About 300 W of motor heat leaves in air that this fan draws in from behind and throws outward, to be turned forward along the frame; it runs at about 1,390 rpm in either direction, in dusty, wet air from -10 to 40 °C, next to a frame at up to 90 °C. Measured rearward from a shoulder on the shaft, its seat is 20 mm across, a key 6 mm wide and 18 mm long is centred at 13 mm and stands 2.5 mm proud, and a circlip sits at 26 mm. A bearing hub ends 3 mm in front of the shoulder, the cowl leaves a radius of 74 mm as far back as 35 mm, its grille lies at 51 mm, and the yearly need is 30,000.

Either direction of rotation rules out curved blades, so eight straight radial ones stand on a disc 136 mm across. The disc is a shallow cone, its rim 10 mm further forward than its middle, and leads the air outward and toward the frame.

Polypropylene doesn't rust, and at this volume a mould pays. Everything draws along the axis: walls are about 2.5 mm, the hub's about 3 mm, and the blades have 0.8 degrees of draft, which thins them to 1.55 mm at their rear edges.

The hub is 26 mm long and fills the space between shoulder and circlip. Its bore is 0.09 mm tight over only 5 mm near mid-length and opens toward both ends, so that both cores come out. Warm polypropylene will relax there, so the key drives the fan and the circlip keeps it on. The keyway has 0.3 mm of room above the key.

The blades reach 34 mm back, 8 mm beyond the hub. Near the shaft they are cut away, because they would otherwise hit the circlip's ears.

The model, in build123d:

```python
"""Fan."""

from build123d import *

LEAD_IN = 0.5  # chamfer at the points that turned() is given as leads; the fan has none
TAIL_D = 20
FAN_D = 136
FAN_HUB_L = 26
FAN_HUB_D = 26
FAN_WALL, FAN_DISH, BLADES, BLADE_H = 2.5, 10, 8, 34
FAN_KEY = 6
FAN_KEY_SUNK = 3.5


def turned(points, rounded=(), radius=0, leads=()):
    """A solid of revolution about z through (r, z) points, some of them rounded or chamfered."""
    with BuildPart() as solid:
        with BuildSketch(Plane.XZ) as section:
            Polygon(*points, align=None)
            if rounded:
                fillet([section.vertices().sort_by_distance(p)[0] for p in rounded], radius)
            if leads:
                chamfer([section.vertices().sort_by_distance(p)[0] for p in leads], LEAD_IN)
        revolve(axis=Axis.Z)
    return solid.part


hub, rim, keyway = FAN_HUB_D / 2, FAN_D / 2, TAIL_D / 2 + FAN_KEY - FAN_KEY_SUNK + 0.3
bore, waist = TAIL_D / 2 - 0.045, FAN_DISH + 1
with BuildPart() as fan:
    with BuildSketch():
        with PolarLocations((hub + rim - 2) / 2, BLADES, 180 / BLADES):
            Rectangle(rim - hub, FAN_WALL)
    extrude(amount=BLADE_H, taper=0.8)
    add(turned([(0, 0), (rim, 0), (rim, 1), (hub, FAN_DISH + 1), (0, FAN_DISH + 1)]), mode=Mode.SUBTRACT)
    add(turned([(0, FAN_HUB_L - 2), (hub + 2, FAN_HUB_L - 2), (hub + 18, BLADE_H), (0, BLADE_H)]), mode=Mode.SUBTRACT)
    add(turned([(hub - 1, FAN_DISH), (hub, FAN_DISH), (rim, 0), (rim - 0.05, FAN_WALL), (hub, FAN_DISH + FAN_WALL), (hub - 1, FAN_DISH + FAN_WALL)]))
    add(turned([(0, 0), (hub, 0), (hub + 0.3, waist), (hub, FAN_HUB_L), (0, FAN_HUB_L)]))
    for length in (-waist, FAN_HUB_L - waist):  # the keyway and its wall, drafted both ways from the dish
        with BuildSketch(Plane.XY.offset(waist)):
            Rectangle(FAN_KEY + 2 * FAN_WALL, keyway + FAN_WALL + 0.3, align=(Align.CENTER, Align.MIN))
        extrude(amount=length, taper=1)
        with BuildSketch(Plane.XY.offset(waist)):
            Rectangle(FAN_KEY, keyway, align=(Align.CENTER, Align.MIN))
        extrude(amount=length, taper=-0.6, mode=Mode.SUBTRACT)
    add(turned([(0, 0), (bore + 0.1, 0), (bore, waist - 2.5), (bore, waist + 2.5), (bore + 0.13, FAN_HUB_L), (0, FAN_HUB_L)]), mode=Mode.SUBTRACT)

result = fan.part
```
